Needed: 60,000 a year of the piece that holds a mower's wheel gearmotor in the side of its sealed tub and keeps hose water out.

Datum: the gearbox face is z = 0, outward positive, on the shaft's axis.

- Gearbox: 36 mm across, centring boss 15.9 x 2 mm, four M3 threads at radius 14 (0, 90, 180, 270 degrees). Its 10 mm shaft turns at 35 rpm.
- Tub: flat seat 48 mm across at z = 0, bore 40 mm, four holes for 4.2 mm screws at radius 30 (45, 135, 225, 315 degrees).
- A soft plastic wheel lining lies from z = 3.6 to 6.1, with a 38 mm middle hole and 9 mm holes at the tub's screws. It must not carry their clamping force.
- The turning hub starts at z = 13.
- A standard 10 x 16 x 4 shaft seal must fit.
- Loads: 98 N across the shaft at z = 30, and 6 N m of torque.

The piece is a bracket and a seal carrier in one, so I mould it in PA6-GF30, which is stiff enough to keep the O-rings pressed.

- The plate is 53 mm square and 3.6 mm thick, filling the space up to the lining. At 6 N m each M3 screw carries 6 / (4 x 0.014) = 107 N, and each outer screw 50 N; tipping adds up to 105 N of pull on an M3 screw.
- A ring 39.8 mm across reaches 3 mm into the tub's bore and centres the drive. It passes round the 36 mm gearbox.
- A groove 1.5 mm deep takes a 42 x 2 O-ring, squeezed by a quarter against the tub. Small seats round the M3 holes take 3 x 1 O-rings, because those holes lie inside the big ring.
- The central collar holds the shaft seal against a shoulder and ends by z = 9.5, 3.5 mm short of the hub.
- Four 8.4 mm collars rise through the lining to z = 6.1. The screws clamp on them and leave the lining free.

The model, in build123d:

```python
"""Motor flange. It carries the gearbox, closes the tub's side and holds the shaft seal; the gearbox face, z = 0 in the brief, is drawn at z = 150"""

from math import cos, radians, sin, tan
from build123d import *

WALL = 2.5
DRAFT = 1.0
FINE_DRAFT = 0.6
CLEAR = 4.6


def round_about(radius, angles, centre=(0, 0)):
    return [(centre[0] + radius * cos(radians(a)), centre[1] + radius * sin(radians(a))) for a in angles]


GEARBOX_Z = 150
GEARBOX_SCREWS = round_about(14, (0, 90, 180, 270))
FLANGE_SCREWS, FLANGE_T = round_about(30, (45, 135, 225, 315)), 3.6


def outline(*corners):
    """A flat face through corners (x, y) or (x, y, radius)."""
    with BuildSketch() as sketch:
        Polygon(*[c[:2] for c in corners], align=None)
        for c in corners:
            if len(c) > 2:
                fillet(sketch.vertices().sort_by_distance((*c[:2], 0))[0], c[2])
    face = sketch.face()
    return face if face.normal_at().Z > 0 else -face


def rounded(length, width, radius, at=(0, 0), angle=0):
    with BuildSketch() as sketch:
        with Locations(at):
            if 2 * radius < min(length, width):
                RectangleRounded(length, width, radius, rotation=angle)
            else:
                SlotOverall(max(length, width), min(length, width), rotation=angle + 90 * (width > length))
    return sketch.face()


def drafted(face, root, tip, draft=DRAFT):
    """The face raised from the height root to the height tip, narrowing on the way."""
    face = face if face.normal_at().Z > 0 else -face
    rise = (0, 0, abs(tip - root))
    solid = Solid.extrude_taper(face, rise, draft) if draft else Solid.extrude(face, rise)
    return (solid if tip > root else solid.mirror(Plane.XY)).translate((0, 0, root))


def pad(faces, root, tip, draft=DRAFT, mode=Mode.ADD, on=Plane.XY):
    """Extrudes each face with draft."""
    add([on.location * drafted(f, root, tip, draft) for f in (faces if isinstance(faces, list) else [faces])], mode=mode)


def revolved(*profile):
    """The solid of revolution about z of a profile (r, z) or (r, z, radius)."""
    return Solid.revolve(Plane.XZ.location * outline(*profile), 360, Axis.Z)


def turn(*profile, at=((0, 0),), mode=Mode.ADD, on=Plane.XY):
    solid = revolved(*profile)
    add([on.location * Pos(x, y) * solid for x, y in at], mode=mode)


def bosses(at, d, root, tip, draft=FINE_DRAFT, mode=Mode.ADD, on=Plane.XY):
    """Round bosses that are d across at their tip."""
    turn((0, root), (d / 2 + abs(tip - root) * tan(radians(draft)), root), (d / 2, tip), (0, tip), at=at, mode=mode, on=on)


def holes(at, d, mouth, floor, draft=0.0, on=Plane.XY):
    """Round holes that are d across at their floor."""
    bosses(at, d, mouth, floor, draft, Mode.SUBTRACT, on)


face = GEARBOX_Z
with BuildPart() as flange:
    pad(rounded(53, 53, 5.5), face, face + FLANGE_T)
    turn((0, face + 3), (10.7, face + 3), (10.5, face + 9.5), (0, face + 9.5))
    bosses(FLANGE_SCREWS, 8.4, face + FLANGE_T - 1, face + FLANGE_T + WALL)  # they take the screws' clamp past the wheel lining
    turn((18.2, face + 1), (19.9, face + 1), (19.85, face - 2.2), (19.4, face - 3), (18.4, face - 3))
    turn((0, face), (8.3, face), (8.02, face + 0.5), (7.95, face + 7), (5.6, face + 7), (5.6, face + 10), (0, face + 10), mode=Mode.SUBTRACT)
    turn((20.7, face), (23.4, face), (23.4, face + 1.5), (20.7, face + 1.5), mode=Mode.SUBTRACT)
    holes(GEARBOX_SCREWS, 3.2, face, face + 4, DRAFT)
    holes(GEARBOX_SCREWS, 5.6, face, face + 0.78)  # seats of 3 x 1 O-rings
    holes(FLANGE_SCREWS, CLEAR, face, face + FLANGE_T + WALL, DRAFT)

result = flange.part
```
